- The part joins the rear end of a thin, curved parachute lid to its spring hinge.
- Datum: hinge pin axis on the aircraft's middle plane; x aft, z up.
- Lid: inside face 6.5 mm below the pin at the middle, curving down on a radius of about 77 mm. Its rear edge is notched round the hinge and lies at x -5.4.
- Stiffener under the lid: 3 mm plate on the middle plane, lower edge at z -19, ending at the rib.
- Moving hinge leaf: 40 mm wide, front face at x -2. Two 2.2 mm tapping screws at y ±7, z -26.
- Fixed leaf behind it: two screws at y ±13, z -20, with 4.2 mm heads. They are driven from the front with the rib already in place.
- Load: up to 25 N upward, from a spring under the lid.
- Room: the parachute pack ends at x -22; a 4 mm cord runs down at y 25.
- Rain when open. Yearly need: 30.

The hinge's screws need a flat block, but the lid is a thin curved skin. A 6 mm birch plywood rib gives both: its top edge follows the skin with a 0.2 mm glue line, and its rear face is the leaf's seat. The lid ends at x -5.4, so only the front 2.6 mm of the top edge is glued to it. Less the slot, that is 2.6 x 38.8 = 101 mm², and 25 N puts a mere 0.25 N/mm² on it.

It is 42 mm wide, 1 mm past the leaf on each side and 2 mm clear of the cord. It reaches down to z -38, which leaves 11 mm of wood under the leaf's screws. These bite in 1.6 mm pilot holes.

Two 6 mm holes at y ±13 let a screwdriver through to the fixed leaf, so rib and hinge go in as one unit. A slot 3.2 mm wide, open at the top, takes the end of the stiffener. The lid's load then reaches the hinge through plate and rib and does not peel the skin. One laser cut makes the outline, slot and holes.

The model, in FreeCAD:

```python
"""Lid rib.

The solid's X is the brief's y, its Y is the brief's z + 288, and its Z is the brief's x + 8, so the front face lies at Z = 0.
The lid is cut from the shell of the aircraft's pod, whose section shapes the top edge. In the pod's own sizes the hinge pin lies at x 552, z 288."""

import FreeCAD as App
import Part
from FreeCAD import Vector
from math import cos, dist, hypot, radians, sin

LEFT, RIGHT = -1, 1
SIDES = (LEFT, RIGHT)
PLAY = 0.2  # of a tab in its slot
PLY6 = 6
PLATE = 3
PILOT_HOLE = 1.6
GLUE = 0.2  # bond line
POD_ROWS = [
    (70, -41, 0, 41, 52, -5, 22, 98),
    (104, -50, 2, 52, 46, 0, 27, 126),
    (177, -66, 12, 76, 30, 8, 43, 177),
    (240, -74, 24, 91, 18, 12, 56, 213),
    (300, -78, 36, 100, 10, 12, 66, 241),
    (395, -79, 44, 108, 6, 10, 76, 272),
    (480, -80, 44, 108, 5, 9, 80, 283),
    (590, -80, 44, 108, 6, 6, 78, 283),
    (700, -77, 44, 105, 18, -8, 66, 277),
    (790, -73, 38, 100, 42, -28, 52, 270),
    (850, -69, 29, 95, 62, -46, 44, 265),
    (895, -65, 26, 91, 100, -110, 40, 262),
    (945, -59, 26, 85, 103, -118, 35, 257),
    (1008, -51, 26, 77, 104, -122, 29, 251),
]
POD_POINTS = 40  # round half a section
POD_WALL = 1.5
JOINER = 30
SPAR_X = 575
FRONT_FRAME_X = SPAR_X - JOINER / 2 - PLY6
LID_HINGE = (FRONT_FRAME_X - 2, 288)
LEAF_HALF = 20
LEAF_SCREWS = {"fixed": (13, -20), "moving": (7, -26)}
LID_RIB_X = FRONT_FRAME_X - 4 - PLY6
SPINE_Z = 269


def through(rows, x):
    """The row at x, on curves that pass through the given rows and never overshoot them."""
    k = min(max(sum(r[0] <= x for r in rows) - 1, 0), len(rows) - 2)
    rates = [[(v - u) / (b[0] - a[0]) for u, v in zip(a, b)] for a, b in zip(rows, rows[1:])]
    slopes = [rates[0], *([2 * p * q / (p + q) if p * q > 0 else 0 for p, q in zip(a, b)] for a, b in zip(rates, rates[1:])), rates[-1]]
    h = rows[k + 1][0] - rows[k][0]
    t = (x - rows[k][0]) / h
    return [(1 + 2 * t) * (1 - t) ** 2 * a + t * (1 - t) ** 2 * h * p + t * t * (3 - 2 * t) * b + t * t * (t - 1) * h * q
            for a, b, p, q in zip(rows[k], rows[k + 1], slopes[k], slopes[k + 1])][1:]


def spread(a, b, count):
    return [a + (b - a) * k / (count - 1) for k in range(count)]


def evenly(points, count):
    """So many points at even steps along a line, each with the line's direction there."""
    run = [0]
    for a, b in zip(points, points[1:]):
        run.append(run[-1] + dist(a, b))
    out = []
    for s in spread(0, run[-1], count):
        k = min(sum(r <= s for r in run) - 1, len(points) - 2)
        start = Vector(*points[k])
        way = (Vector(*points[k + 1]) - start).normalize()
        out.append((start + way * (s - run[k]), way))
    return out


def pod_line(x):
    """Half the pod's section at x as (y, z), from belly to back; it runs on past the middle at both ends."""
    belly, waist, half, low_end, top_start, r, top = through(POD_ROWS, x)
    low = [Vector(half * cos(radians(a)), waist + (waist - belly) * sin(radians(a)), 0) for a in spread(-100, low_end, 300)]
    high = [Vector(r * cos(radians(a)), top - r + r * sin(radians(a)), 0) for a in spread(top_start, 108, 200)]
    reach = (high[0] - low[-1]).Length / 3
    p = low[-1] + (low[-1] - low[-2]).normalize() * reach
    q = high[0] + (high[0] - high[1]).normalize() * reach
    flank = [low[-1] * (1 - t) ** 3 + p * (3 * t * (1 - t) ** 2) + q * (3 * t * t * (1 - t)) + high[0] * t ** 3
             for t in spread(0, 1, 100)[1:-1]]
    return evenly([(v.x, v.y) for v in low + flank + high], POD_POINTS)


def pod_points(x, inset, thickness=0):
    """The same half section, so far under the outer face; a frame of that thickness keeps the inset on both its faces."""
    points = []
    for (p, way), (fore, _), (aft, _) in zip(pod_line(x), pod_line(x - 2), pod_line(x + 2)):
        out = Vector(way.y, -way.x, 0)
        slope = (aft - fore).dot(out) / 4
        q = p - out * (inset * hypot(1, slope) + abs(slope) * thickness / 2)
        points.append((q.x, q.y))
    return points


def frame_face(x, thickness, bond=0.15):
    """The pod's inside at a frame."""
    half = [p for p in pod_points(x + thickness / 2, POD_WALL + bond, thickness) if p[0] > 3]
    outline = Part.BSplineCurve()
    outline.interpolate(Points=[Vector(y, z, 0) for y, z in half + [(-y, z) for y, z in half[::-1]]], PeriodicFlag=True)
    return Part.Face(Part.Wire([outline.toShape()]))


def holes(d, spots):
    """Round holes through the rib."""
    return [Part.makeCylinder(d / 2, PLY6, Vector(y, z, 0)) for y, z in spots]


def leaf_holes(leaf):
    y, drop = LEAF_SCREWS[leaf]
    return [(side * y, LID_HINGE[1] + drop) for side in SIDES]


rib = frame_face(LID_RIB_X, PLY6, GLUE).extrude(Vector(0, 0, PLY6))
rib = rib.common(Part.makeBox(2 * (LEAF_HALF + 1), 50, PLY6, Vector(-LEAF_HALF - 1, 250, 0)))
mortise = Part.makeBox(PLATE + PLAY, 290 - SPINE_Z + PLAY, PLY6, Vector(-(PLATE + PLAY) / 2, SPINE_Z - PLAY / 2, 0))
rib = rib.cut([mortise] + holes(PILOT_HOLE, leaf_holes("moving")) + holes(6, leaf_holes("fixed")))

result = rib.removeSplitter()
Part.show(result)
```
